- Joins the four legs of an outdoor stand and carries a 30 kg oven.
- Datum: centre of the top face; x to the side shelves, y back, z up.
- Oven feet: round, 35 mm, at (±129, ±179). An M8 screw rises through the centre, its 15 mm collar bearing underneath; a loose spacer locates there by an 11 mm step, 2.5 mm long.
- Legs: 60 x 30 mm tubes with level ends centred at (±170, ±220, −25). They run down and outward, 15° off vertical, along lines at 45° from (0, ±50), wide faces outward. Their narrow sides have M6 threads on the tube's axis at z −37 and −61.
- Shelf brackets: four, on vertical faces 34.2 mm off those lines, shelf side. Two M6 bolts each, 146 and 196 mm along, z −16. At 208 mm along, each bracket bends 45° to run on in x, and there it reaches down to z −38. Each brings 7 N·m, besides the shelf's own weight.
- Sideways push: 100 N.
- Must fit a 550 x 650 mm carton.
- Rain; 20,000 a year.

Feet, legs and brackets meet this piece at a dozen places and several angles, so I cast it in one: a four-armed shell in A380 aluminium, with 3 mm walls and 1° of draft. The volume pays for the die.

- **Arms:** 66 mm wide with 26 mm skirts, stiffened by a star-shaped bead in the top. The bead is a closed groove 2 mm deep and, as drawn, has no drain, so rain stands in it. Before the die is made, add a 6 mm hole through its floor near the end of each arm, at (±97, ±147).
- **Oven seats:** dished 3 mm, 44 mm wide at the mouth and about 36 mm flat, so a 35 mm foot drops in and cannot slide. Each has a 6 mm drain.
- **Knees:** cheeks straddle each leg in a pocket milled 60.6 mm wide. At least 2.8 mm of wall remains. Two ribs bear on the tube's end, so the bolts do not carry the weight. Bolt holes are 7 mm.
- **Bracket seats:** cast 0.3 to 0.9 mm proud, because of the draft, and milled flat.
- **Centre hole:** 11.5 mm, for the spacer's step.

The casting is about 435 x 535 mm in plan, which the carton takes.

The model, in build123d:

```python
"""Top frame. The origin is the centre of its top face.

The constants give heights from the floor, where the top face lies at HEIGHT; s runs outward along an arm.
TOP_BOLTS and CHEEK_END are lengths up a leg, from the middle of its foot.
"""

import math
from functools import cache
from build123d import *

HEIGHT, SPREAD, LEAN = 1039, 50, 15
FOOT_S, FOOT_Z = 485, 102
COS, TAN = math.cos(math.radians(LEAN)), math.tan(math.radians(LEAN))
ROOT2 = math.sqrt(2)
CORNERS = [(1, -1, -45), (1, 1, 45), (-1, 1, 135), (-1, -1, -135)]
ARMS = [Location((0, y * SPREAD, 0), (0, 0, turn)) for x, y, turn in CORNERS]
LEG = Location((FOOT_S, 0, FOOT_Z), (0, -LEAN, 0))
HIGH = (Align.CENTER, Align.CENTER, Align.MAX)
FIT = 0.3  # room a side, for coat and tolerances, where pieces slide together
M6_CLEAR, M6_WIDE = 6.6, 7  # clearance holes to ISO 273; the wide ones, in the cheeks, allow for the legs' saw cuts
WASHER_D = 14
BOLT_PITCH = 25
DRAIN_D = 6  # rain holes in the oven's seats
LEG_W = 60
LEG_D = 30
LEG_TOP_Z = 1014
TOP_BOLTS = [907 + i * BOLT_PITCH for i in range(2)]
CLAMP_HALF = LEG_W / 2 + FIT
FRAME_HALF, FRAME_DEPTH, FRAME_REACH, FRAME_DROP = 33, 26, 300, 85
WALL, CHEEK_WALL, DRAFT, EDGE_R, BLEND_R = 3, 4.4, 1, 4, 2  # die-cast shell
FRONT_R, SIDE_R = 100, 160
BAY_X, BAY_Y = (FRAME_HALF + SIDE_R) * ROOT2 - SPREAD, (FRAME_HALF + FRONT_R) * ROOT2 + SPREAD
KNEE_R, CHEEK_END, CHEEK_R = 40, 894, 6
KNEE_FACE = 20  # the knee's wall stands 2 off the leg, as room for the cutter
POCKET_HALF, POCKET_R = 16.8, 5  # milled room for the leg between the cheeks
LEG_RIBS, TOOTH_L, TOOTH_H = (-16, 16), 10, 4  # ribs that bear on a leg's end and outer face; their teeth stand behind its inner edge
SEAM_S, SEAM_W, SEAM_DEPTH = 221, 1, 0.3  # seam line round an arm, where its knee begins
SEAT_S, SEAT_D, SEAT_DEPTH = 182, 44, 3  # seats of the oven's feet
BEAD_OUT, BEAD_IN, BEAD_S, BEAD_DEPTH, BEAD_TIP, BEAD_SLOPE = 25, 41, 145, 2, 6, 30  # stiffening bead
CENTRE_D = 11.5  # takes the spacer's step
PAD, PAD_CAST, PAD_S, PAD_L = 34.2, 35.1, 169, 70  # milled seat of the bracket
PAD_BOLTS_S = (146, 196)
PAD_BOLT_Z = 1023
TONGUE_S, RIB_S, RIB_T, RIB_R = 178, 209, 4, 0.8  # tongue and cross rib that back a bracket's kink
BRACKET_LOW = 1001


def leg_s(z, out=0):
    """Where the plane that lies `out` from a leg's axis passes the height z."""
    return FOOT_S - (z - FOOT_Z) * TAN + out / COS


def on_leg(length, out=0):
    """The (s, z) of a point given along a leg and outward from its axis."""
    point = (LEG * Pos(out, 0, length)).position
    return point.X, point.Z


def facing(point, way):
    return Plane(origin=point, z_dir=way).location


def outline(*corners):
    """A polygon; a third number rounds that corner."""
    with BuildSketch() as shape:
        with BuildLine():
            Polyline([corner[:2] for corner in corners], close=True)
        make_face()
        for x, y, *radius in corners:
            if radius:
                fillet(shape.vertices().sort_by_distance((x, y, 0))[0], radius[0])
    return shape.sketch


def cross(inset, reach, tip=0):
    """The frame's plan, drawn `inset` inside its top edge; its arms end at `reach` in corners of radius `tip`."""
    half, side_r, front_r = FRAME_HALF - inset, SIDE_R + inset, FRONT_R + inset
    side, front = BAY_X - side_r / ROOT2, BAY_Y - front_r / ROOT2
    with BuildSketch() as plan:
        with BuildLine() as side_line:
            bay = ThreePointArc((side, -side_r / ROOT2), (BAY_X - side_r, 0), (side, side_r / ROOT2))
            back = ThreePointArc((front_r / ROOT2, front), (0, BAY_Y - front_r), (-front_r / ROOT2, front))
            ends = [(ARMS[1] * Pos(reach, y)).position for y in (-half, half)]
            arm = FilletPolyline(bay @ 1, *ends, back @ 0, radius=tip) if tip else Polyline(bay @ 1, *ends, back @ 0)
            mirror(arm, Plane.YZ)
            add(side_line.line.rotate(Axis.Z, 180))
        make_face()
    return plan.sketch


def island(inset):
    """The star that the four round bays leave in the frame's middle."""
    with BuildSketch() as plan:
        add(outline((BAY_X, 0), (0, BAY_Y), (-BAY_X, 0), (0, -BAY_Y)))
        with Locations((BAY_X, 0), (-BAY_X, 0)):
            Circle(SIDE_R + inset, mode=Mode.SUBTRACT)
        with Locations((0, BAY_Y), (0, -BAY_Y)):
            Circle(FRONT_R + inset, mode=Mode.SUBTRACT)
        fillet(plan.vertices(), BEAD_TIP + BEAD_IN - inset)
    return plan.sketch


def bead(grow, top):
    """The star-shaped groove, widened by `grow` and sunk from the height `top`."""
    with BuildPart() as part:
        extrude(Plane.XY.offset(top).rotated((180, 0, 0)) * cross(BEAD_OUT - grow, BEAD_S + grow, BEAD_TIP + grow), BEAD_DEPTH, taper=BEAD_SLOPE)
        foot = BEAD_IN + grow - BEAD_DEPTH * math.tan(math.radians(BEAD_SLOPE))
        extrude(Plane.XY.offset(top - BEAD_DEPTH) * island(foot), BEAD_DEPTH, taper=BEAD_SLOPE, mode=Mode.SUBTRACT)
    return part.part


def level(part, z):
    """The level faces at the height z."""
    return part.faces().filter_by(Plane.XY).filter_by(lambda face: abs(face.center().Z - z) < 0.01)


def on_arms(shape):
    """A shape drawn at an arm in the stand's heights, at all four arms of the top frame."""
    return [Pos(0, 0, -HEIGHT) * arm * shape for arm in ARMS]


def frame_body(side_wall, top_wall, reach=FRAME_REACH):
    """The solid cross with its drafted sides and rounded knees, less the given walls."""
    top, face = HEIGHT - top_wall, KNEE_FACE - top_wall
    low = HEIGHT - FRAME_DROP
    with BuildPart() as knee:
        with BuildSketch(Plane.XZ):
            add(outline((SEAT_S, top), (leg_s(top, face), top, KNEE_R - top_wall), (leg_s(low, face), low),
                        (FRAME_REACH + 1, low), (FRAME_REACH + 1, HEIGHT + 1), (SEAT_S, HEIGHT + 1)))
        extrude(amount=LEG_W, both=True)
    with BuildPart() as body:
        with BuildSketch(Plane.XY.offset(-FRAME_DROP)):
            add(cross(side_wall - FRAME_DROP * math.tan(math.radians(DRAFT)), reach))
        extrude(amount=FRAME_DROP - top_wall, taper=DRAFT)
        add(on_arms(knee.part), mode=Mode.SUBTRACT)
        fillet(body.edges().filter_by(lambda e: e.center().Z > -top_wall - 0.01 and e.length > 2 * FRAME_HALF + EDGE_R), EDGE_R - top_wall)
    return body.part


@cache
def leg_ribs():
    """The ribs in all four knees, cut to the legs' level ends and outer faces."""
    tooth, low, out = leg_s(LEG_TOP_Z, -LEG_D / 2) - FIT, LEG_TOP_Z - TOOTH_H, KNEE_FACE - WALL / 2
    with BuildPart() as ribs:
        with BuildSketch(Plane.XY.offset(HEIGHT)), Locations([(RIB_S, y) for y in LEG_RIBS]):
            Rectangle(FRAME_REACH - RIB_S, RIB_T, align=(Align.MIN, Align.CENTER))
        extrude(amount=-FRAME_DROP, taper=DRAFT)
        with BuildSketch(Plane.XZ):
            add(outline((RIB_S, HEIGHT), (RIB_S, LEG_TOP_Z + 1), (tooth - TOOTH_L, LEG_TOP_Z + 1), (tooth - TOOTH_L / 2, low), (tooth - 1, low),
                        (tooth, LEG_TOP_Z), (leg_s(LEG_TOP_Z, LEG_D / 2), LEG_TOP_Z), on_leg(CHEEK_END + 2 * TOOTH_H, LEG_D / 2),
                        on_leg(CHEEK_END + TOOTH_H / 2, out), (leg_s(HEIGHT, out), HEIGHT)))
        extrude(amount=LEG_W, both=True, mode=Mode.INTERSECT)
    return on_arms(ribs.part)


def below_parting():
    """All that lies under the skirt's edge, the tongues, the ribs' teeth and the cheeks' ends."""
    skirt = HEIGHT - FRAME_DEPTH
    with BuildPart() as cheek:
        with BuildSketch(Plane.XZ):
            add(outline((SEAT_S, HEIGHT), (SEAT_S, skirt), (leg_s(skirt, -LEG_D / 2), skirt, CHEEK_R),
                        (*on_leg(CHEEK_END, -LEG_D / 2), EDGE_R), on_leg(CHEEK_END, 2 * KNEE_FACE), (FRAME_REACH, HEIGHT)))
        extrude(amount=LEG_W, both=True)
        with BuildSketch(Plane.XZ):
            add(outline((TONGUE_S, skirt), (TONGUE_S + skirt - BRACKET_LOW, BRACKET_LOW), (leg_s(BRACKET_LOW), BRACKET_LOW), (leg_s(skirt), skirt)))
        tongue = extrude(amount=LEG_W, mode=Mode.PRIVATE)
        add(split(tongue, Plane((0, 0, skirt), z_dir=(0, -1, 1)), mode=Mode.PRIVATE))
    hands = {1: cheek.part, -1: cheek.part.mirror(Plane.XZ)}
    with BuildPart() as part:
        with Locations((0, 0, -FRAME_DEPTH)):
            Box(2 * (FRAME_REACH + SPREAD), 2 * (FRAME_REACH + SPREAD), FRAME_DROP, align=HIGH)
        add([Pos(0, 0, -HEIGHT) * arm * hands[x * y] for (x, y, turn), arm in zip(CORNERS, ARMS)], mode=Mode.SUBTRACT)
        add(leg_ribs(), mode=Mode.SUBTRACT)
    return part.part


def pads(face):
    """The brackets' seats, as drafted blocks that stand out to `face`."""
    with BuildPart() as part:
        for (x, y, turn), arm in zip(CORNERS, ARMS):
            with BuildSketch(Plane(Pos(0, 0, BRACKET_LOW - HEIGHT) * arm)), Locations((PAD_S, -x * y * face)):
                Rectangle(PAD_L, WALL + 1, align=(Align.CENTER, Align.MIN if x * y > 0 else Align.MAX))
        extrude(amount=HEIGHT - BRACKET_LOW - EDGE_R, taper=DRAFT)
    return part.part


def seams():
    with BuildPart() as part:
        with Locations([arm * Pos(SEAM_S, 0) for arm in ARMS]):
            Box(SEAM_W, 2 * (FRAME_HALF + WALL), 2 * FRAME_DROP)
        add(frame_body(SEAM_DEPTH, SEAM_DEPTH), mode=Mode.SUBTRACT)
    return part.part


@cache
def frame_outside():
    with BuildPart() as part:
        add(frame_body(0, 0))
        add(seams(), mode=Mode.SUBTRACT)
        add(pads(PAD_CAST))
        add(bead(0, 0), mode=Mode.SUBTRACT)
        with Locations([arm * Pos(SEAT_S, 0) for arm in ARMS]):
            Cone(SEAT_D / 2 - SEAT_DEPTH, SEAT_D / 2, SEAT_DEPTH, align=HIGH, mode=Mode.SUBTRACT)
        fillet([edge for face in level(part, -BEAD_DEPTH) + level(part, -SEAT_DEPTH) for edge in face.edges()], BLEND_R)
    return part.part


@cache
def frame_room():
    with BuildPart() as part:
        add(frame_body(CHEEK_WALL, WALL))
        add(frame_body(WALL, WALL, RIB_S))
        add(bead(WALL / 2, -WALL), mode=Mode.SUBTRACT)
        with Locations([arm * Pos(SEAT_S, 0, -WALL) for arm in ARMS]):
            Cone(SEAT_D / 2 - SEAT_DEPTH + 1, SEAT_D / 2 + 1, SEAT_DEPTH, align=HIGH, mode=Mode.SUBTRACT)
        middle, ceiling = level(part, -WALL).sort_by(SortBy.AREA)
        fillet(middle.edges() + [edge for wire in ceiling.inner_wires() for edge in wire.edges()], BLEND_R)
        with BuildSketch(), Locations([arm * Pos(RIB_S, 0) for arm in ARMS]):
            Rectangle(RIB_T, 2 * FRAME_HALF)
        extrude(amount=-FRAME_DROP, taper=DRAFT, mode=Mode.SUBTRACT)
        fillet(part.edges(Select.NEW).filter_by(lambda edge: edge.center().Z > 1 - FRAME_DROP), RIB_R)
        for ribs in leg_ribs():
            add(ribs, mode=Mode.SUBTRACT)
            fillet(part.edges(Select.NEW), RIB_R)
    return part.part


def frame_holes():
    """Bolt holes through the side walls: the place of each on its outer face, and its diameter."""
    return [(Pos(0, 0, -HEIGHT) * place, d) for places, d in ((CHEEK_SEATS, M6_WIDE), (on_pads(PAD), M6_CLEAR)) for place in places]


def across(half, lengths):
    """Places on both narrow sides of all four legs."""
    return [arm * LEG * facing((0, side * half(z), z), (0, side, 0)) for arm in ARMS for z in lengths for side in (-1, 1)]


def on_pads(half):
    return [arm * facing((s, -x * y * half, PAD_BOLT_Z), (0, -x * y, 0)) for (x, y, turn), arm in zip(CORNERS, ARMS) for s in PAD_BOLTS_S]


def cheek_half(length):
    return FRAME_HALF + (HEIGHT - on_leg(length)[1] + WASHER_D / 2) * math.tan(math.radians(DRAFT))


CHEEK_SEATS = across(cheek_half, TOP_BOLTS)

with BuildPart() as pocket:
    with BuildSketch(Plane.XY.offset(LEG_TOP_Z)) as roof:
        with Locations([(leg_s(LEG_TOP_Z, POCKET_HALF) - POCKET_HALF - POCKET_R, side * (CLAMP_HALF - POCKET_R)) for side in (-1, 1)]):
            SlotCenterToCenter(2 * POCKET_HALF, 2 * POCKET_R)
    extrude(roof.sketch, LEG_W, dir=(0, 0, -1))
    extrude(roof.sketch, LEG_W, dir=(TAN, 0, -1))
with BuildPart() as part:
    add(frame_outside())
    add([frame_room(), below_parting(), *on_arms(pocket.part)], mode=Mode.SUBTRACT)
    with Locations([arm * Pos(PAD_S, -x * y * (PAD + WALL / 2)) for (x, y, turn), arm in zip(CORNERS, ARMS)]):
        Box(PAD_L + 1, WALL, HEIGHT - BRACKET_LOW, align=HIGH, mode=Mode.SUBTRACT)
    with Locations([arm * Pos(SEAT_S, 0) for arm in ARMS]):
        Hole(DRAIN_D / 2)
    Hole(CENTRE_D / 2)
    for place, d in frame_holes():
        with Locations(place):
            Cylinder(d / 2, 4 * WALL, mode=Mode.SUBTRACT)

result = part.part
```
